- Passes a spring's push to a suction dart in a toy launcher; each of the five barrels has one. 500,000 a year.
- Datum: the tail of the loaded dart, a flat end 2.4 mm across on the bore's axis.
- The bore narrows from 7.2 mm, at 8.2 mm behind the datum, to 6.6 mm at 19 mm in front of it. There a step to 5.35 mm must stop the plunger while the dart flies on.
- The spring is 6 mm outside, of 0.4 mm wire. It is squeezed to 6 mm when loaded and 25 mm long at the stop, and pushes with 3.8 to 0.2 N.
- A plate closes the bore behind, 8.2 mm from the datum.
- The dart weighs about 1.4 g and should get most of the energy. No grease.

Whatever the plunger weighs takes energy from the dart, so it is as small as guidance allows: a disc with a short spigot, about 0.15 g in acetal. That is a tenth of the dart's mass, so about a tenth of the energy stays behind and goes into the stop.

Acetal also slides dry in the bore. The disc is 6.35 mm across, which leaves 0.25 mm at the bore's narrow end, and it cannot pass the 5.35 mm step. It is 2.2 mm thick, so the spring has exactly its 6 mm when loaded.

The 4 mm spigot behind keeps the spring centred. It is 3 mm long and ends 3 mm short of the rear plate.

The part is round and releases along its axis. The gate sits on the spigot's free end, so the face that pushes the dart stays flat.

The part in OpenSCAD (millimetres):

```openscad
// Plunger.

$fn = 96;

plunger_t = 2.2;

// A round body about the z axis, through levels of [z, diameter].
module turned(levels) {
    last = len(levels) - 1;
    rotate_extrude()
        polygon(concat(
            [[0, levels[0][0]]],
            [for (l = levels) [l[1] / 2, l[0]]],
            [[0, levels[last][0]]]
        ));
}

turned([
    [0, 6],
    [0.2, 6.35],
    [plunger_t, 6.35],
    [plunger_t, 4],
    [plunger_t + 2.6, 3.9],
    [plunger_t + 3, 3]
]);
```
